A vacuum pad lifts patches of film weighing 0.4 g. Its suction chamber is a recess in a metal block, closed from below by a flat sole, and the joint between them needs a seal. The recess is 62 x 52 mm and 2 mm deep, with corners of 10 mm radius. Four M3 screws outside those corners pull the sole hard against the block. Measured from the recess's centre, the sole's air holes reach out to 23.8 mm along the length and 19.3 mm across it, and the seal must leave them open. It is opened whenever the sole is changed for another patch size. Twelve machines a year need one each.

Metal should meet metal here, so that the sole stays parallel to the block. The seal therefore lies inside the recess and takes only the squeeze that its extra height gives: 2.5 mm of rubber in 2 mm of depth, or a fifth.

It is a closed frame of 61.6 x 51.6 mm, 0.2 mm inside the recess all round, so it drops in and the walls locate it. The frame is 3.8 mm wide. Squeezed by a fifth it spreads by about 1 mm, mostly inward, and its edge still stays more than 1 mm from the nearest air hole.

NBR sheet recovers well enough to be opened and shut again with each change of sole. A laser cuts both outlines from the sheet, with rounded corners that follow the recess. For a dozen a year that needs no cutting die.

The model, in CadQuery:

```python
"""Pad gasket."""

import cadquery as cq

CHAMBER = (62, 52, 2)
CHAMBER_R = 10
GASKET_T = 2.5
GASKET_WIDTH = 4


def pad(inset):
    return (
        cq.Workplane("XY")
        .box(CHAMBER[0] - 2 * inset, CHAMBER[1] - 2 * inset, GASKET_T, centered=(True, True, False))
        .edges("|Z")
        .fillet(CHAMBER_R - inset)
    )


# It lines the vacuum chamber inside the screws, and the sole squeezes it by a fifth
result = pad(0.2).cut(pad(GASKET_WIDTH))
```
